The push handle of a cleaning robot telescopes by 350 mm. On each side a 22 mm aluminium tube slides in a fixed one of 25 mm bore. Design the guide at the lower end of the sliding tube. It is also the end stop.

Sizes below are for the handle fully out, measured down from the stop face, a fixed lip with a 22.3 mm bore. The sliding tube ends at 51 mm; leave its last 10 mm free for a friction band. It has a 4 mm cross hole at 31 mm. At 9 mm a sprung bolt of 5 mm enters the tube from one side, parallel to the cross hole. On the way up it rides on the tube's surface, and nothing may lift it off.

If someone heaves the robot over a sill by the handle, each side pulls with 92 N. It should run dry and without rattle. 4,000 a year.

Acetal slides dry on aluminium, so the guide is a plain acetal sleeve. It is turned from tube stock: a moulded one would need draft, and the fit is what keeps the play small. The outside is 24.7 mm in the 25 mm bore, and the inside 22.2 mm on the tube.

It runs from the stop face down to the friction band, 41 mm. The tube has 0.3 mm of play in the lip, and 0.3 + 0.2 = 0.5 mm at the sleeve's lower end. Half of each, 0.4 mm over 41 mm, lets it tilt by nearly 0.6 degrees to either side. The friction band, squeezed in the bore, damps what the fit leaves.

The bolt has to reach the tube through the sleeve. A slot 8 mm wide, open at the top, runs down past the bolt's place on one side. The bolt stays on the tube, enters the slot and drops into its hole.

A 4 mm pin through the cross hole fixes the sleeve. At 92 N it presses on two walls of 1.25 mm with 92/(2 × 4 × 1.25) = 9 MPa, and the upper rim meets the lip with little more than 1 MPa.

The part in CadQuery (millimetres):

```python
"""Tube slider. Guides the inner tube, and stops under the fixed lip at full stroke. The sprung bolt rides on the tube, down the open slot and into its hole.
Drawn with the handle pushed in: z runs up the tube, and the sleeve's top, which meets the stop face at full stroke, is at z = -389. The bolt comes from +x."""

import cadquery as cq

OUTER_TOP = -39
SLIDER_LOW = -430
STROKE = 350
SLIDER_PIN = -420
LATCH_BOLT = -48
SLIDER_D = 24.7
SLIDER_BORE = 22.2
SLIDER_SLOT = 8

slider = (
    cq.Workplane("XY", origin=(0, 0, SLIDER_LOW))
    .circle(SLIDER_D / 2)
    .circle(SLIDER_BORE / 2)
    .extrude(OUTER_TOP - STROKE - SLIDER_LOW)
)
slot = (
    cq.Workplane("YZ", origin=(0, 0, OUTER_TOP - STROKE))
    .slot2D(2 * (OUTER_TOP - LATCH_BOLT) + SLIDER_SLOT, SLIDER_SLOT, 90)
    .extrude(SLIDER_D)
)
pin_hole = cq.Workplane("YZ", origin=(0, 0, SLIDER_PIN)).circle(4 / 2).extrude(20, both=True)

result = slider.cut(slot).cut(pin_hole)
```
